Two motor controllers ride on each arm of a drone, one on either side, and their cables come out of the arm between them. This part carries both.

- Arm: a tube, 60 mm outside. Datum: its axis, at the cable outlet.
- Controllers: 162 × 76 × 43 mm and about 0.5 kg each. Their inner faces stand 55 mm either side of the axis, and each reaches 60 mm toward the hub and 102 mm outward.
- Each has a round cable entry, 25.6 mm across and 5 mm long, on its inner face at the datum.
- Each side needs room for two 9 mm leads and a 4 mm one, in a bush 28 mm outside.
- A clamp over each controller pulls on two M4 screws, 43 mm above and below the axis.
- Vibration at 29 to 38 Hz, rain; 240 a year.

Everything here can be cut as one profile, seen along the arm, so the saddle is milled from 6061 plate 34 mm thick. Only the cable port and the screw holes are drilled from the side.

A ring, 67 mm outside, is bonded round the tube with 0.3 mm on the diameter for epoxy. From it a spar runs out to both sides. The spar is 34 mm square in section, and a 28 mm port goes right through it, so 3 mm of metal is left all round and the cables are enclosed all the way from tube to controller.

The spar ends in pads 6 mm thick and 96 mm high. That puts the M4 threads above and below the 76 mm controllers, with 6 mm of thread each. Inside corners beside the spar are rounded to 6.2 mm, which suits a stout cutter and spreads the shaking load.

CAD program (OpenSCAD, mm):

```openscad
// Controller saddle. Carries a speed controller on each side; the leads come out of the tube through its spar.

$fn = 96;

BOND = 0.3;  // room for the epoxy on the diameter of bonded tubes
TUBE_D = 60;
ESC_Y0 = 55;
SADDLE_T = 34;
SADDLE_D = 67;
SADDLE_H = 96;
SADDLE_PORT = 28;
SADDLE_PAD = 6;
BRIDGE_SCREW_Z = 43;
ALONG_Y = [90, 0, 0];
SIDES = [1, -1];
eps = 0.01;

module profile() {
    difference() {
        // fillets in the inner corners only
        offset(r = -6.2) offset(delta = 6.2) union() {
            circle(d = SADDLE_D);
            square([2 * ESC_Y0, SADDLE_PORT + 6], center = true);
            for (s = SIDES)
                translate([s * (ESC_Y0 - SADDLE_PAD / 2), 0])
                    square([SADDLE_PAD, SADDLE_H], center = true);
        }
        circle(d = TUBE_D + BOND);
    }
}

module saddle() {
    difference() {
        rotate([90, 0, 90])
            linear_extrude(height = SADDLE_T, center = true)
                profile();
        rotate(ALONG_Y)
            cylinder(d = SADDLE_PORT, h = 2 * ESC_Y0 + 2 * eps, center = true);
        for (s = SIDES)
            translate([0, 0, s * BRIDGE_SCREW_Z])
                rotate(ALONG_Y)
                    cylinder(d = 4, h = 2 * ESC_Y0 + 2 * eps, center = true);  // M4
    }
}

saddle();
```
